We need the left-hand support between a cart's chassis and its front axle beam.

Datum: the underside of the chassis cross member, on the line of its bolts. One M8 bolt, 100 mm from the cart's centreline, holds the leg there. The beam is a 30 x 20 mm steel tube with 1.5 mm walls, lying flat across the cart. Its open end is 138 mm from the centreline, with its middle 97 mm below datum and 19 mm ahead. It will be welded to the leg and has to drain at this end.

The wheel pushes up with 262 N, 198 mm from the centreline. At full lock a steering stop strikes the leg's front edge with 730 N, about 70 mm below datum. A separate brace takes the kerb loads.

Keep 50 mm beside the centreline clear, so that the drawbar can be lowered in. The turned tyre allows nothing beyond 142 mm. Wet, muddy use; 50,000 a year.

An angle bent from one strip does this: a tab under the cross member and a leg that caps the tube's end. It is blanked and bent in a press die from 3 mm S355, 35 mm wide.

The thickness comes from the wheel's offset. 262 N acting 58 mm outside the leg is 15.2 Nm. If the beam gave no help, that would bend 3 mm strip to about 290 MPa, below S355's yield; 2 mm strip would reach over 650.

The steering stop hits the strip edge-on, where it is 35 mm deep. The leg slants forward to bring its lower end to the beam, and an 8 mm hole there drains the tube. At the tube's mid-height the hole would leave 4.5 mm of water, which is too much to leave standing in a steel tube. So it sits 4 mm lower, 101 mm below datum, which leaves 0.5 mm. The tab ends 70 mm from the centreline, which leaves the middle open. Its bolt hole is 8.5 mm, and the bend's inside radius is 5 mm.

CAD program (FreeCAD, mm):

```python
"""Left front leg. Caps the axle beam, which drains through it. Between the two legs the drawbar can be lowered in.
The solid's origin is the brief's datum, on the cart's centreline: x to the rear, z up. FRONT_X, CROSS_X, FLOOR_Z and BEAM_Z are counted from the pivot on which the cart tips."""

import FreeCAD as App
import Part
from FreeCAD import Vector

FRONT_X = -404
BOX_H = 20
BRACKET_W, BRACKET_T, BRACKET_BEND = 35, 3, 5  # the strip: width, thickness, inside bend radius
M8_HOLE = 8.5
FLOOR_Z = -16
GROOVE_PITCH = 100
SHEET_T = 2
CROSS_X = -385
BEAM_Y, BEAM_Z, BEAM_DRAIN, LAND = 138, -115, 8, 3
DRAIN_LOW = 4  # from the tube's middle down to the drain hole's, so that little water stays in the tube
LEG_TAB_Y, LEG_SHOULDER = 70, BRACKET_BEND + 3 * BRACKET_T

side = -1

half = BEAM_Y + BRACKET_T
run, drop = FRONT_X - CROSS_X, FLOOR_Z - SHEET_T - BEAM_Z
end = BOX_H / 2 + LAND
w, depth = BRACKET_W / 2, drop + end
lean = run * (depth - LEG_SHOULDER) / (drop - LEG_SHOULDER)


def fillet_at(shape, radius, points):
    """Fillets the edges that pass through the points."""
    vertices = [Part.Vertex(p) for p in points]
    edges = [e for e in shape.Edges if any(e.distToShape(v)[0] < 1e-5 for v in vertices)]
    return shape.makeFillet(radius, edges)


# The folded strip, its top face at z = 0
x = -2 * BRACKET_W
profile = Part.makePolygon([
    Vector(x, side * LEG_TAB_Y, 0),
    Vector(x, side * half, 0),
    Vector(x, side * half, -depth),
    Vector(x, side * BEAM_Y, -depth),
    Vector(x, side * BEAM_Y, -BRACKET_T),
    Vector(x, side * LEG_TAB_Y, -BRACKET_T),
    Vector(x, side * LEG_TAB_Y, 0),
])
strip = Part.Face(profile).extrude(Vector(4 * BRACKET_W, 0, 0))
strip = fillet_at(strip, BRACKET_BEND, [Vector(0, side * BEAM_Y, -BRACKET_T)])
strip = fillet_at(strip, BRACKET_BEND + BRACKET_T, [Vector(0, side * half, 0)])

# The outline seen from the cart's side: the leg leans to the tube's middle at (run, -drop), and goes on by end
profile = Part.makePolygon([
    Vector(-w, half, 0),
    Vector(-w, half, -LEG_SHOULDER),
    Vector(lean - w, half, -depth),
    Vector(lean + w, half, -depth),
    Vector(w, half, -LEG_SHOULDER),
    Vector(w, half, 0),
    Vector(-w, half, 0),
])
outline = Part.Face(profile).extrude(Vector(0, -2 * half, 0))
outline = fillet_at(outline, 10, [Vector(-w, 0, -LEG_SHOULDER), Vector(w, 0, -LEG_SHOULDER)])
outline = fillet_at(outline, end / 2, [Vector(lean - w, 0, -depth), Vector(lean + w, 0, -depth)])

drain = Part.makeCylinder(BEAM_DRAIN / 2, 2 * half, Vector(run, -half, -drop - DRAIN_LOW), Vector(0, 1, 0))
bolt = Part.makeCylinder(M8_HOLE / 2, 2 * depth, Vector(0, side * GROOVE_PITCH, -depth))

result = strip.common(outline).cut(drain).cut(bolt)
Part.show(result)
```
